Site staff carry a drone of up to 4 kg in one gloved hand by a handle between its two rear arms, with the aircraft hanging from it. Seen from the aircraft's centre at the height of the arms' axes, the arms are level carbon tubes, 22 mm across, that run out at 45° to either side of straight back and are free from 140 to 310 mm out; they may not be drilled, and the handle goes on over their inner ends before they are fitted. The body ends 95 mm behind the centre and the fitted battery 100 mm, the hand needs 60 mm behind both, and the battery slides out to the rear with its underside 21 mm above the axes; 250 handles are needed a year, outdoors.

At one per aircraft and 250 a year, a mould for this cranked shape would not pay, so it is printed in PA12.

The bar starts 164.5 mm behind the centre, which leaves the hand about 70 mm behind the body and 64.5 mm behind the battery. It is 6 mm thick and 13 high, and its top lies 4 mm above the arms' axes, well under the battery's path. Hanging from its middle, with the thicker cranks holding both ends, its 183 mm span sees 39 N x 183 / 8 = 900 N mm, or about 12 MPa. PA12 yields near 45. The edges are rounded by 1.5 mm for the hand.

Each end is a ring, 35 mm across and 20 long, centred 191 mm out on its arm. The 22.2 mm bore slides over the tube. Two thread-forming screws then close a 2 mm slit in the ring's top, so the tube is gripped and stays undrilled.

The model, in CadQuery:

```python
"""Brace. z = 0 is the height of the tubes."""

import math
import cadquery as cq

Z = cq.Vector(0, 0, 1)
SIDES = (1, -1)
ARM_Z = 163
RING_R, RING_D, RING_L, RING_BORE, RING_SLIT = 191, 35, 20, 22.2, 2
RING_SCREW_X, RING_SCREW_Z, RING_SEAT = 6.5, 14, 3.6
BAR_Y, BAR_Z, CRANK_W, BRACE_EDGE, BRACE_BLEND = (164.5, 170.5), (154, 167), 11, 1.5, 3

diagonal = math.sqrt(2)
inner, outer = (RING_R - RING_L / 2) * diagonal, (RING_R - RING_L / 2 + CRANK_W) * diagonal
bottom, top = BAR_Z[0] - ARM_Z, BAR_Z[1] - ARM_Z
middle = (bottom + top) / 2

way = cq.Vector(1, 1, 0).normalized()
across = Z.cross(way)
ring_plane = cq.Plane(origin=way * RING_R, xDir=Z, normal=way)
screw_plane = cq.Plane(origin=way * RING_R, xDir=way, normal=across * -1)
screws = [(i * RING_SCREW_X, RING_SCREW_Z) for i in SIDES]

bar = (
    cq.Workplane("XY", origin=(0, 0, bottom))
    .polyline([
        (0, BAR_Y[0]),
        (inner - BAR_Y[0], BAR_Y[0]),
        (inner / 2, inner / 2),
        (outer / 2, outer / 2),
        (outer - BAR_Y[1], BAR_Y[1]),
        (0, BAR_Y[1]),
    ])
    .close()
    .extrude(top - bottom)
    .edges(cq.selectors.NearestToPointSelector((inner - BAR_Y[0], BAR_Y[0], middle)))
    .fillet(3)
    .edges(cq.selectors.NearestToPointSelector((outer - BAR_Y[1], BAR_Y[1], middle)))
    .fillet(5)
)
crank_end = cq.Workplane(ring_plane).workplane(offset=-RING_L / 2).circle(RING_D / 2).extrude(CRANK_W)
ring = (
    cq.Workplane(ring_plane)
    .workplane(offset=-RING_L / 2)
    .circle(RING_D / 2)
    .extrude(RING_L)
    .edges("%CIRCLE")
    .fillet(BRACE_EDGE)
)

brace = (
    bar.union(crank_end)
    .edges(cq.selectors.ParallelDirSelector(way))
    .filter(lambda e: e.Center().z < top + 1)
    .fillet(BRACE_BLEND)
    .edges()
    .filter(
        lambda e: e.Center().x > 1
        and abs(e.Length() - CRANK_W) > 0.01
        and abs(e.Length() - (top - bottom)) > 0.01
    )
    .fillet(BRACE_EDGE)
    .union(ring)
    .cut(cq.Workplane(ring_plane).workplane(offset=-RING_L).circle(RING_BORE / 2).extrude(2 * RING_L))
    .cut(cq.Workplane(ring_plane).box(RING_D, RING_SLIT, RING_L, centered=(False, True, True)))
    .cut(cq.Workplane(screw_plane).workplane(offset=RING_SEAT).pushPoints(screws).circle(4.6 / 2).extrude(12))
    .cut(cq.Workplane(screw_plane).pushPoints(screws).circle(2.4 / 2).extrude(RING_SEAT))
    .cut(cq.Workplane(screw_plane).pushPoints(screws).circle(1.7 / 2).extrude(-7))
)

result = brace.mirror("YZ", union=True)
```
